An aileron servo in a left wing must come out from below for service. This part closes the opening and carries the servo. The datum is the opening's centre, at the wing's chord plane.

1. The opening is 52 mm along the span and 78 mm fore and aft, its corners rounded to 6 mm, in a skin 1.3 mm thick. The wing's surface lies 15.4 mm below the datum, curved, and the part must be flush with it.
2. Strips inside the skin have M3 threads 18.5 mm each side along the span and 34 mm fore and aft. Their near edges lie 30 mm fore and aft of the datum, and all that rises into the wing must pass between them.
3. The servo's case is 40 x 20 mm. It lies on its side, its output toward the fuselage and 10 mm aft of the datum. Its ears rest on a face 15 mm inboard, with four screws on 49 x 10 mm.
4. At stall the pushrod pulls 156 N.
5. Rain and sun. 40 a year.

A curved outside, flush with the wing, and a square seat inside would need a costly mould for 40 pieces. Sintered PA12 gives both in one piece.

The cover is 51.2 x 77.2 mm, which leaves 0.4 mm all round for paint and scatter. Two posts, 11 mm deep and nearly 20 mm high, rise from it, one on each side of the servo's case. They take the ears, with 2.4 mm pilot holes for tapping screws. The gap between them is 40.6 mm, so the case drops in.

Under the servo the cover is solid from the wing's surface up to the case, about 5 mm in the middle. This ties the two posts together against the pushrod's 156 N. The four fixing screws sit on spot faces with 1.2 mm left under each head, so their low heads stand about 1.5 mm proud.

The model, in FreeCAD:

```python
"""Left servo hatch, in the left wing's axes: x toward the fuselage, y aft, z up. The datum, the opening's centre, lies at (-947, -72, 0)."""

import FreeCAD as App
import Part
from FreeCAD import Vector

RIGHT = Vector(1, 0, 0)
SIDES = (1, -1)
CLEAR = {3: 3.4}  # ISO 273 medium
PANEL_LENGTH = 1828
SKIN_WALL = 1.3
SURFACE_CHORD = 62
SURFACE_EDGE = 0.8
SHROUD, SHROUD_HALF = -10, 9.8  # where the fixed skin ends, and its half thickness there
PANEL_ROWS = ((0, -146, 21), (PANEL_LENGTH, -108, 13.5))  # x, the crest's y and the depth below
RIB_T = 2
SURFACE_GAP = 1
HINGE_RIBS = (1, 914, 1827)
HORN = 32
HORN_T = 2
PUSHROD = 62
SERVO = (40, 20, 37)
SERVO_OFFSET = 10
SERVO_HOLES = (49, 10)
SERVO_SEAT = 16
SURFACE_STARTS = tuple(x + RIB_T / 2 + SURFACE_GAP + HORN_T for x in HINGE_RIBS[:2])
HATCH, HATCH_X, HATCH_GAP, HATCH_SCREWS, HATCH_STRIP, HATCH_STRIP_EDGE = (52, 78), 947, 0.4, (37, 68), (57, 16, 3), 4  # carries the aileron's servo


def rod(at, way, d, length):
    return Part.makeCylinder(d / 2, length, at, way)


def corners(width, length, centre=(0, 0)):
    return [(centre[0] + a * width / 2, centre[1] + b * length / 2) for a in SIDES for b in SIDES]


def block(xs, ys, zs):
    (x0, x1), (y0, y1), (z0, z1) = sorted(xs), sorted(ys), sorted(zs)
    return Part.makeBox(x1 - x0, y1 - y0, z1 - z0, Vector(x0, y0, z0))


SERVO_SCREWS = corners(*SERVO_HOLES, (-SERVO_OFFSET, 0))


def foil(row):
    """The lower side of an aerofoil, from its crest to the shroud."""
    x, crest, below = row
    slope, run = (SHROUD_HALF - SURFACE_EDGE / 2) / (SURFACE_CHORD - SHROUD), SHROUD - crest
    curve = Part.BezierCurve()
    curve.setPoles([
        Vector(x, crest, -below),
        Vector(x, crest + 0.35 * run, -below),
        Vector(x, SHROUD - 0.25 * run, -SHROUD_HALF - 0.25 * run * slope),
        Vector(x, SHROUD, -SHROUD_HALF),
    ])
    return Part.Wire([curve.toShape()])


HATCH_AT = (HATCH_X, -PUSHROD - SERVO_OFFSET)

skin = Part.makeLoft([foil(row) for row in PANEL_ROWS], False, True).Faces[0]
panel_sheet = skin.extrude(Vector(0, 0, SKIN_WALL))


def hatch_outline(gap=0):
    """The hatch's rounded outline, from the wing's middle plane down."""
    width, length = [size - 2 * gap for size in HATCH]
    x, y = HATCH_AT
    body = block((x - width / 2, x + width / 2), (y - length / 2, y + length / 2), (-HORN, 0))
    upright = [e for e in body.Edges if e.BoundBox.ZLength > HORN / 2]
    return body.makeFillet(6 - gap, upright)


SERVO_EAR_X = SERVO_SEAT - HORN_T
TAPPING = 2.4


def servo_pocket(at, depth):
    """Room for a servo's case behind its ears, and pilot holes for their screws; x runs into it."""
    x, y, z = at
    case = block((x - 1, x + depth), (y - SERVO_OFFSET - SERVO[0] / 2 - 0.3, y - SERVO_OFFSET + SERVO[0] / 2 + 0.3), (z - SERVO[1] / 2 - 0.3, z + SERVO[1] / 2 + 0.3))
    return [case, *(rod(Vector(x - 1, y + a, z + b), RIGHT, TAPPING, 10) for a, b in SERVO_SCREWS)]


HATCH_LIP = SKIN_WALL - 0.1  # under a screw's head


def inside(x, y):
    """The point just above the lower skin's inner face."""
    line = Part.makeLine(Vector(x, y, 0), Vector(x, y, -HORN))
    top = max(v.Z for v in line.common(panel_sheet).Vertexes)
    return Vector(x, y, top + 0.02)


def hatch_screw_holes(way):
    """Screw holes into the strip inside the lower skin, behind (1) or before (-1) the servo."""
    edge = HATCH_AT[1] + way * (HATCH_SCREWS[1] / 2 - HATCH_STRIP_EDGE)
    near = inside(HATCH_X, edge)
    along = inside(HATCH_X + way * HATCH_STRIP[0] / 2, edge) - near
    across = inside(HATCH_X, edge + way * HATCH_STRIP[1]) - near
    up = along.cross(across)
    for v in (along, across, up):
        v.normalize()
    centre = near + across * HATCH_STRIP_EDGE
    return [rod(centre + along * (s * HATCH_SCREWS[0] / 2) + up * z, up * -1, d, 4)
            for s in SIDES for d, z in ((CLEAR[3], 1), (6.2, -HATCH_LIP))]


def make_right_servo_hatch():
    ears, half = SURFACE_STARTS[1] + SERVO_EAR_X, HATCH_SCREWS[1] / 2 - HATCH_STRIP_EDGE - HATCH_GAP
    between, floor = (HATCH_AT[1] - half, HATCH_AT[1] + half), -SERVO[1] / 2 - 0.3
    # in the wing's axes, flush with its skin
    hatch = hatch_outline(HATCH_GAP).common(skin.extrude(Vector(0, 0, HORN)))
    room = skin.translated(Vector(0, 0, SKIN_WALL)).extrude(Vector(0, 0, HORN))
    hatch = hatch.cut(room.cut(block((0, PANEL_LENGTH), between, (floor, -HORN))))
    hatch = hatch.fuse(block((ears, ears + 11), between, (floor, SERVO[1] / 2 - 0.5))).removeSplitter()
    for tool in servo_pocket((ears, -PUSHROD, 0), SERVO[2]):
        hatch = hatch.cut(tool)
    for way in SIDES:
        for tool in hatch_screw_holes(way):
            hatch = hatch.cut(tool)
    return hatch.removeSplitter()


piece = make_right_servo_hatch()

result = piece.mirror(Vector(0, 0, 0), Vector(1, 0, 0))
Part.show(result)
```
